A gripper jaw slides on two rows of caged balls, and something at each of its ends must keep them from rolling out. Datum: the line through both ball rows on the jaw's end face; y across from the middle, z up; mm.
- Jaw end: 12 wide, from z −2.4 to +5.9. M1.6 screws at y ±2.75, z +2.3; a cover plate 1.0 thick goes on top.
- Balls: 3 diameter, at y ±6.25.
- Guide: channel 13 wide with its floor at z −2.6. Its ball grooves are 1.5 in radius about the balls' centres, and the part moves along them without touching.
- At the inner end 1.8 is free in front of the jaw for part and cover plate together.
- Load: only a light row of balls rolling up against it, two cycles a second.
- 3,000 a year, no tooling budget.

To stop a ball squarely, the part has to reach past the ball's centre into the guide's groove. Two round ears do that. They are 2.2 mm high and centred on the rows, which leaves 0.4 mm to the groove all round.

With the 1.0 mm cover plate, 0.8 mm of the room is left. I use 0.5 mm strip, and at that thickness thin ears call for spring steel. It is laser-cut, so 3,000 a year need no tool, then tumbled and blackened.

The middle is 11 mm wide, inside the jaw's 12 mm. It ends at z −2.1, half a millimetre above the channel's floor. Two holes of 1.8 mm fit closely round the M1.6 screws, because any sideways shift brings an ear nearer to its groove. Even so, 0.1 mm of play at each screw lets the part tilt, and an ear, 6.66 mm from the middle between the screws, then moves 0.1 × 6.66 / 2.75 = 0.24 mm. Ears 2.6 mm high would have only 0.2 mm all round and rub in their grooves. At 2.2 mm, 0.4 − 0.24 = 0.16 mm is left, and the ears still cover the ball's centre.

CAD program (CadQuery, mm):

```python
"""Ball stop. Keeps both rows of balls beside the jaw.

Drawn flat: x runs across and y up from the line through the ball rows (the brief's y and z); z runs out from the jaw's end.
"""

import cadquery as cq

LEAD = 0.5  # corner radius of the middle
TRACK_Y = 6.25
STOP_T, STOP_LOW, STOP_HOLE, EAR_D = 0.5, -2.1, 1.8, 2.2  # its ears reach into the guide's grooves, and clear them even when it tilts on its screws
PLATE_W = 11
PLATE_HIGH = 4.8
END_SCREW_Y = 2.75
END_SCREW_H = 2.3


def end_screw_places():
    return [(side * END_SCREW_Y, END_SCREW_H) for side in (1, -1)]


ears = cq.Workplane("XY").slot2D(2 * TRACK_Y + EAR_D, EAR_D).extrude(STOP_T)
stop = (
    cq.Workplane("XY")
    .center(0, (STOP_LOW + PLATE_HIGH) / 2)
    .rect(PLATE_W, PLATE_HIGH - STOP_LOW)
    .extrude(STOP_T)
    .edges("|Z")
    .fillet(LEAD)
    .union(ears)
    .faces(">Z")
    .workplane(origin=(0, 0, STOP_T))
    .pushPoints(end_screw_places())
    .hole(STOP_HOLE)
)

result = stop
```
